A toy robot shoots this ball from three sprung fingers, indoors, at children's height. The fingers' hollows are cut for a sphere of 36 mm, and behind it the ball rests on the rim of a 7.2 mm hole. A domed plunger 6.8 mm wide strikes it through that hole, with about 0.074 J behind it. The ball should weigh no more than 4 g, must not crack when struck, trodden on or thrown, and must not fit the 31.7 mm small-parts cylinder. Plan for 50,000 a year.

The fingers fix the outside at 36 mm, which is also too large for the small-parts cylinder. It still passes the 44.5 mm gauge for small balls, so it can choke a small child: the toy must be sold only for children of three and over, with the small-ball choking warning on its pack. Mass decides the rest. A solid polyethylene ball would weigh about 23 g, so it has to be hollow. With a 0.8 mm wall the shell holds 4π × 17.6² × 0.8 = 3,100 mm³, or 3 g.

Two moulded halves would need a welded seam just where feet and plungers test it. I blow the ball in one piece instead. HDPE suits that process, and it dents and recovers where a stiffer plastic would crack.

The blowing needle leaves a 2 mm hole, which I keep. Air can escape when the ball is squeezed and return afterwards, so the wall springs back. If all 0.074 J reached the ball it would leave at √(2 × 0.074/0.003) = 7 m/s; the plunger's own mass and the fingers keep it well below that.

The part in OpenSCAD (millimetres):

```openscad
// Ball.

$fn = 96;

BALL_D = 36;
WALL = 0.8;
HOLE_D = 2;

difference() {
    sphere(d = BALL_D);
    sphere(r = BALL_D / 2 - WALL);
    translate([0, 0, BALL_D / 2 - 2])
        cylinder(d = HOLE_D, h = BALL_D / 2 + 2);
}
```
